Filter panel for the sloping rear wall of a leaf basket in a pool robot.

- The basket's plastic wall, 2 mm thick, is moulded round the panel's edge. The panel must lie flat in the tool.
- Window in the panel's plane, from the middle of its lower edge (x, y in mm): (±62.6, 0), (±89.1, 150.2), (±77.1, 150.2), (±75.4, 120.9), (±58, 82.8), (±27.1, 58.2). The deep notch at the top goes round the pump.
- Plastic bars cross the window, one down the middle and one near the top of the legs.
- Water flows outward through it and presses leaves on it, up to 1 kg in the whole basket.
- Chlorinated water; rinsed with a hose.
- 40,000 a year.

The panel has to strain leaves, pass water easily and survive being moulded in. Polyester cloth 0.2 mm thick does this. It stands chlorine, and melted plastic flows through its openings and locks it in place.

The outline is the window plus 2.5 mm all round. That margin is moulded into the inner face of the plastic wall and takes the pull of the leaves. The panel comes to about 155 x 184 mm. It stays in one piece round the pump notch, so there is no seam for dirt to get through.

Corners are rounded to 1 mm, which suits a bent steel rule and leaves no sharp point to fold over in the tool. The cloth needs no stiffness of its own, since the bars divide the window and support it.

A steel-rule die cuts the outline in one stroke from flat cloth.

The part in build123d (millimetres):

```python
"""Coarse rear mesh. The middle of the window's lower edge is at (0, 30), and z points out of the basket.

The basket hangs in a canister, and its walls lie 6 inside the canister's."""

import math
from build123d import *

THIN = 2
CANISTER_Z, INLET_Z, BASKET_INSET, MESH_T = (44, 232), 165, 6, 0.2
CANISTER_SIDE = [(74, CANISTER_Z[0]), (114.5, CANISTER_Z[1])]
CANISTER_SLOPE = [(44, CANISTER_Z[0]), (-80, 188)]
CANISTER_FRONT = [(63, CANISTER_Z[0]), (65.5, INLET_Z)]
WINDOWS = {"side": [(56, 56), (43.5, 56), (-71, 189), (-74, 218), (58, 218)], "rear": [(66, 35), (95, -72), (73, -72), (71, -50), (55, -27), (26, -12)],
           "front": [(87, 150), (67, 56)]}


def spot(axis, u, v, w):
    """The point (u, v) of a sketch that lies across an axis at w."""
    return Vector({"x": (w, u, v), "y": (u, w, v), "z": (u, v, w)}[axis])


def whole(half):
    """A symmetric outline from its right half."""
    return [*half, *((-u, *rest) for u, *rest in reversed(half))]


def corners(points):
    """Each corner of an outline with its radius and the directions in and out."""
    flat = [Vector(p[0], p[1]) for p in points]
    for k, p in enumerate(flat):
        yield p, (*points[k], 0)[2], (p - flat[k - 1]).normalized(), (flat[(k + 1) % len(flat)] - p).normalized()


def grown(points, by):
    """An outline offset outward."""
    hand = math.copysign(1, sum(a[0] * b[1] - a[1] * b[0] for a, b in zip(points, [*points[1:], points[0]])))
    out = []
    for p, r, a, b in corners(points):
        q = p + Vector(a.Y + b.Y, -a.X - b.X) * (hand * by / (1 + a.dot(b)))
        out.append((q.X, q.Y, r and max(r + by * math.copysign(1, hand * a.cross(b).Z), 0.3)))
    return out


def sketch(axis, points, at=0):
    """A face across an axis from corners (u, v) or (u, v, radius)."""
    runs = []
    for p, r, a, b in corners(points):
        half = math.radians(a.get_angle(b)) / 2
        run = [p - a * r * math.tan(half), p + (b - a).normalized() * r * (1 / math.cos(half) - 1), p + b * r * math.tan(half)] if r else [p]
        runs.append([spot(axis, q.X, q.Y, at) for q in run])
    edges = []
    for run, following in zip(runs, [*runs[1:], runs[0]]):
        if len(run) > 1:
            edges.append(Edge.make_three_point_arc(*run))
        edges.append(Edge.make_line(run[-1], following[0]))
    return Face(Wire(edges))


def mesh_plane(face, depth):
    """The inner face of a wall whose outside lies a depth under the canister's; z points out of the canister."""
    (a, low), (b, high) = {"side": CANISTER_SIDE, "rear": CANISTER_SLOPE, "front": CANISTER_FRONT}[face]
    origin, up, across = (((a, 0, low), (b - a, 0, high - low), (0, 1, 0)) if face == "side"
                          else ((0, a, low), (0, b - a, high - low), (1 if face == "rear" else -1, 0, 0)))
    return Plane(origin, x_dir=across, z_dir=Vector(across).cross(Vector(up))).offset(-depth - THIN)


def window(face, depth):
    """A wall's window and the axis along which it is drawn."""
    return ({"side": "x", "rear": "z", "front": "y"}[face],
            grown(WINDOWS[face] if face == "side" else whole(WINDOWS[face]), -depth * (0.75 if face == "rear" else 0.9)))


def mesh_outline(face, depth):
    """A mesh panel in the flat: its window with a margin that is moulded in."""
    (axis, outline), plane = window(face, depth), mesh_plane(face, depth)
    way, points = spot(axis, 0, 0, 1), [spot(axis, u, v, 0) for u, v, _ in outline]
    flat = [plane.to_local_coords(p + way * ((plane.origin - p).dot(plane.z_dir) / way.dot(plane.z_dir))) for p in points]
    return [(round(u, 1), round(v, 1), 1) for u, v, _ in grown([(p.X, p.Y) for p in flat], 2.5)]


face = "rear"
depth = BASKET_INSET

with BuildPart() as panel:
    extrude(sketch("z", mesh_outline(face, depth)), MESH_T, dir=(0, 0, 1))

result = panel.part
```
